Please design the right half of a robot fingertip. It meets its left half at the finger's middle plane, and together they straddle the segment below, whose round end has a 9 mm radius about the tip hinge and reaches 9.25 mm from the middle.

Two hardened pins cross from half to half and must be fixed in this one: the hinge pin, 3 mm, and a drive pin, 2 mm, which sits 3.7 mm toward the pad side and 4.1 mm toward the finger's end from the hinge. A link pulls on the drive pin 7 mm from the middle, with 109 N at most, or 363 N when the fingertip is knocked.

The pad side carries a touch board, 19.8 x 31.8 x 0.8 mm, with a chip on its back. Its ribbon, 2.4 mm wide and 0.6 mm thick, arrives along the back. A nail plate, 18 x 25 x 1 mm, is glued on the back over the ribbon and the chip. A hundred a year, used indoors.

The half is a cheek beside the hinge that runs into a flat plate, milled from 7075. The cheek starts 9.5 mm from the middle, a quarter of a millimetre clear of the segment, and is 2.75 mm thick.

Both pins are pressed into blind holes, so neither shows outside. The link pulls close to this side, so about 305 of the 363 N land here. Over 2 × 1.6 mm of hole that is 95 MPa, which the alloy takes easily.

The plate is 5.5 mm thick and ends 44.5 mm from the hinge. It begins 10.6 mm from the hinge, so the segment's 9 mm end can turn under it. A 6 mm radius leads from cheek to plate.

A 0.5 mm recess seats the board, a window gives its chip room, and a groove 0.8 mm deep in the back takes the ribbon. Two M1.6 threads receive the screws from the left half. Both are blind and 4.2 mm deep, as the screws enter only 3.5 mm. Right through the half, the one nearer the hinge would be 12.25 mm long, which is nearly eight diameters and more than an M1.6 tap can reach. A fine line runs round near the end.

The model, in OpenSCAD:

```openscad
// Right fingertip.

$fn = 96;
eps = 0.01;

TIP_LENGTH = 44.5;
BARREL_R = 9;  // half the finger's thickness
CHEEK_IN = 9.5;
HINGE_SHAFT_D = 3;
CHEEK_EDGE_R = 1.5;
FLEX_D = 0.6;
FLEX_GROOVE_HALF = 2.2;  // under the nail plate
TIP_HALF = 12.25;
TIP_BACK = -3.5;
TIP_ROOT = 10.6;
TIP_NECK = 14.5;  // where the cheek runs into the plate
TIP_NECK_R = 6;
TIP_SCREW_Y = -6.1;
TIP_SCREWS = [12.7, 40.5];
TIP_SEAM_Z = 42;  // fine line round the end
TIP_SEAM_W = 0.4;
TIP_SEAM_DEPTH = 0.2;
PAD_W = 19;
PAD_L = 31;
PAD_TOP_CUT = [4.5, 5];  // scalloped corners, across and along
PAD_FOOT_CUT = [3, 3.3];
PAD_RIM = 0.4;
PAD_RECESS = 0.5;
TOUCH_WINDOW = [11, 17];  // room for the digitiser behind each pad
TIP_PAD_AT = 27.8;
CRANK_R = 5.5;
CRANK_ANGLE = 42;
LINK_PIN_D = 2;
LINK_PIN_END = 11.1;
CRANK_PIN = [-CRANK_R * sin(CRANK_ANGLE), CRANK_R * cos(CRANK_ANGLE)];
PRESS = 0.02;
TIP_BLIND = TIP_HALF - 0.5;
SCREW_D = 1.6;
SCREW_PITCH = 0.35;
SCREW_DEPTH = 4.2;

function polar(radius, angle) = radius * [cos(angle), sin(angle)];

function arc(centre, radius, from, to, steps) =
    [for (i = [0:steps]) centre + polar(radius, from + (to - from) * i / steps)];

// An arc from a to b that bulges to the left by sagitta.
function sagitta_arc(a, b, sagitta, steps = 16) =
    let (chord = norm(b - a),
         radius = (chord * chord / 4 + sagitta * sagitta) / (2 * sagitta),
         left = atan2(b.y - a.y, b.x - a.x) + 90,
         half = asin(chord / 2 / radius))
    arc((a + b) / 2 + polar(sagitta - radius, left), radius, left + half, left - half, steps);

// Sketched in x and z as seen from the pad side; it extrudes toward -y.
module front(y) {
    translate([0, y, 0]) rotate([90, 0, 0]) children();
}

// A place on the y-z plane at x whose +z points along +x.
module along_x(x, at) {
    translate([x, at[0], at[1]]) rotate([0, 90, 0]) children();
}

module window(x0, x1, y0, y1, radius = 0) {
    if (radius > 0)
        offset(r = radius) offset(delta = -radius)
            translate([x0, y0]) square([x1 - x0, y1 - y0]);
    else
        translate([x0, y0]) square([x1 - x0, y1 - y0]);
}

module ream(d, depth, lead = 0) {
    translate([0, 0, -eps]) cylinder(d = d, h = depth + eps);
    if (lead > 0)
        rotate_extrude()
            polygon([[0, -eps], [d / 2 + lead, -eps], [d / 2 + lead, 0],
                     [d / 2, lead], [0, lead]]);
}

module tap(d, pitch, depth) {
    core = (d - pitch) / 2;
    end = depth + 2 * pitch;
    rotate_extrude()
        polygon([[0, -eps], [d / 2, -eps], [d / 2, depth], [core, depth],
                 [core, end], [0, end + 0.6 * core]]);
}

module finger_pad_outline(by = 0) {
    w = PAD_W / 2;
    l = PAD_L / 2;
    right = concat(
        sagitta_arc([w - PAD_FOOT_CUT[0], -l], [w, PAD_FOOT_CUT[1] - l], 0.45),
        sagitta_arc([w, l - PAD_TOP_CUT[1]], [w - PAD_TOP_CUT[0], l], 0.6));
    n = len(right);
    offset(r = 1 + by) offset(delta = -1)
        polygon(concat(right, [for (i = [n - 1:-1:0]) [-right[i].x, right[i].y]]));
}

// The side view in y and z, drawn in by inset everywhere but at the top end.
function fingertip_outline(inset = 0) =
    let (reach = norm([TIP_BACK, TIP_NECK]),
         tangent = atan2(TIP_NECK, TIP_BACK) - acos(BARREL_R / reach),
         neck_y = TIP_BACK + TIP_NECK_R,
         neck_z = (BARREL_R + TIP_NECK_R - neck_y * cos(tangent)) / sin(tangent))
    concat(
        [[inset - BARREL_R, TIP_LENGTH]],
        arc([0, 0], BARREL_R - inset, 180, 360 + tangent, 64),
        arc([neck_y, neck_z], TIP_NECK_R + inset, 180 + tangent, 180, 16),
        [[TIP_BACK - inset, TIP_LENGTH]]);

// The side view extruded along x, with its outer edge rounded.
module fingertip_blank() {
    steps = 24;
    layers = concat(
        [[0, 0]],  // x, inset
        [for (i = [0:steps])
            let (a = 90 * i / steps)
            [TIP_HALF - CHEEK_EDGE_R * (1 - sin(a)), CHEEK_EDGE_R * (1 - cos(a))]]);
    n = len(fingertip_outline());
    last = len(layers) - 1;
    polyhedron(
        points = [for (layer = layers) for (p = fingertip_outline(layer[1])) [layer[0], p.x, p.y]],
        faces = concat(
            [[for (j = [0:n - 1]) j]],
            [for (k = [0:last - 1]) for (j = [0:n - 1])
                let (next = (j + 1) % n)
                [k * n + next, k * n + j, (k + 1) * n + j, (k + 1) * n + next]],
            [[for (j = [n - 1:-1:0]) last * n + j]]),
        convexity = 6);
}

module tip_seam_floor() {
    window(TIP_SEAM_DEPTH - TIP_HALF, TIP_HALF - TIP_SEAM_DEPTH,
           TIP_SEAM_DEPTH - BARREL_R, TIP_BACK - TIP_SEAM_DEPTH,
           CHEEK_EDGE_R - TIP_SEAM_DEPTH);
}

module fingertip_bores() {
    along_x(CHEEK_IN, [0, 0]) ream(HINGE_SHAFT_D - PRESS, TIP_BLIND - CHEEK_IN);
    along_x(CHEEK_IN, CRANK_PIN) ream(LINK_PIN_D, LINK_PIN_END - CHEEK_IN, lead = 0.1);
    for (z = TIP_SCREWS)
        along_x(0, [TIP_SCREW_Y, z]) tap(SCREW_D, SCREW_PITCH, SCREW_DEPTH);
}

difference() {
    fingertip_blank();

    // inside the cheek only the plate stays
    translate([-eps, 0, 0]) rotate([90, 0, 90])
        linear_extrude(CHEEK_IN + eps, convexity = 4)
            difference() {
                square([4 * BARREL_R, 4 * TIP_LENGTH], center = true);
                window(-BARREL_R - 1, TIP_BACK, TIP_ROOT, TIP_LENGTH + 1);
            }

    front(PAD_RECESS - BARREL_R)
        linear_extrude(PAD_RECESS + eps)
            translate([0, TIP_PAD_AT]) finger_pad_outline(PAD_RIM + 0.1);

    front(0)
        linear_extrude(BARREL_R + 1)
            translate([0, TIP_PAD_AT]) square(TOUCH_WINDOW, center = true);

    // way of the ribbon
    front(TIP_BACK + eps)
        linear_extrude(FLEX_D + 0.2 + eps)
            window(-FLEX_GROOVE_HALF, FLEX_GROOVE_HALF, TIP_ROOT - eps, TIP_PAD_AT);

    translate([0, 0, TIP_SEAM_Z])
        linear_extrude(TIP_SEAM_W, center = true, convexity = 4)
            difference() {
                square([4 * TIP_HALF, 4 * BARREL_R], center = true);
                tip_seam_floor();
            }

    fingertip_bores();
}
```
